Hold a 6.4 kg battery down in its tray, even if the vehicle rolls over, and give its power lead a firm foot.

Heights are from the tray's underside, lengths from its middle. The tray is 201 mm wide inside, with 3 mm walls that end at 86 mm and clear holes for M3 at ±35 mm, 63 mm up. The pack's top is at 78 mm. Between it and you goes a foam pad, 180 × 25 × 4 mm, squeezed to 3 mm, at which it pushes back with 20 kPa. The pack's webbing handles, 20 mm wide, stand at ±76 mm and must stay free, as must its plug, which starts 75 mm forward. A cable saddle stands on your top face, at 84 mm, with M3 screws 38.5 and 51.5 mm to port, 50.5 mm forward. The gap beside the pack is 5.5 mm. Ten a year, and it comes off at every pack change.

The screws come in from the sides, so the lid needs two flanges that hang down inside the tray: a plain U, laser-cut and folded from 3 mm stainless 304.

It is 200 mm wide, 0.5 mm clear of each wall. Folded sheet needs that: lid and tray can each be 0.3 mm out, so with 0.1 mm a side a lid may be 0.4 mm too wide to go in. With 0.5 mm the worst pair still has 0.4 mm to spare, and the screws draw the tray's walls in to the flanges. The flanges drop 30 mm, which leaves 9 mm of metal below the screws' centres, and fill 3 mm of the 5.5 mm beside the pack. They are tapped M3, six turns in 3 mm, so nobody has to hold a nut inside.

Length is set by what must stay free. At 110 mm it ends 55 mm from the middle, 11 mm short of the handles, yet still reaches under the saddle's two tapped holes.

The foam pushes up with 0.02 × 180 × 25 = 90 N. Upside down the pack adds 63 N, so each of the four screws holds about 38 N.

The part in OpenSCAD (millimetres):

```openscad
/*
Battery lid. Built on its back; it presses the pack down through a pad.

Its top face lies at z = 0, centred on the tray's middle, with port at +x and the bow at +y.
The constants that end in _Z count from the hull's axis, 40 above the tray's underside.
*/

$fn = 96;
eps = 0.2;

RAIL_Z = -61;
BLOCK_TOP = 13;
DECK_T = 8;
DECK_Z = RAIL_Z + BLOCK_TOP;
BOX_W = 207;
SHEET_T = 3;
BEND_R = 3;
BOX_Y = -36.5;
BOX_Z = DECK_Z + DECK_T;
PACK = [190, 194, 72];  // 7S11P 21700 cells
PAD_GAP = 3;  // the pads under and over the pack are squeezed by a quarter
PACK_Z = BOX_Z + SHEET_T + PAD_GAP;
LOOP_R = 45;
GRIP_SCREW = [6.5, 7];
GRIP_Y = -94;
LID_W = BOX_W - 2 * SHEET_T - 1;  // lid and tray are folded, and can each be 0.3 out
LID_L = 110;
LID_DROP = 30;
LID_Z = PACK_Z + PACK[2] + PAD_GAP + SHEET_T;
LID_SCREW_Y = 35;
LID_SCREW_Z = 23;
SIDES = [1, -1];  // port, starboard
BEND_OUT = BEND_R + SHEET_T;


// A tapped through hole of size m, down along -z from the face at z = 0.
module tapped(m, thread) {
    translate([0, 0, -thread - eps])
        cylinder(d = m, h = thread + 2 * eps);
}

module rounded_rectangle(width, height, r) {
    offset(r = r)
        square([width - 2 * r, height - 2 * r], center = true);
}

// The section of a sheet that is folded to a U.
module folded(width, height) {
    intersection() {
        translate([0, height])
            difference() {
                rounded_rectangle(width, 2 * height, BEND_OUT);
                rounded_rectangle(width - 2 * SHEET_T, 2 * (height - SHEET_T), BEND_R);
            }
        square([width, 2 * height], center = true);
    }
}

module lid_holes() {
    for (s = SIDES, y = [LID_SCREW_Y, -LID_SCREW_Y])
        translate([s * LID_W / 2, y, LID_Z - LID_SCREW_Z])
            rotate([0, s * 90, 0])
                tapped(3, SHEET_T);
}

module lid_grip_holes() {
    for (s = SIDES)
        translate([LOOP_R + s * GRIP_SCREW[0], BOX_Y - GRIP_Y - GRIP_SCREW[1], 0])
            rotate([180, 0, 0])
                tapped(3, SHEET_T);
}

module lid() {
    difference() {
        rotate([90, 0, 0])
            linear_extrude(height = LID_L, center = true)
                folded(LID_W, LID_DROP);
        lid_holes();
        lid_grip_holes();
    }
}

lid();
```
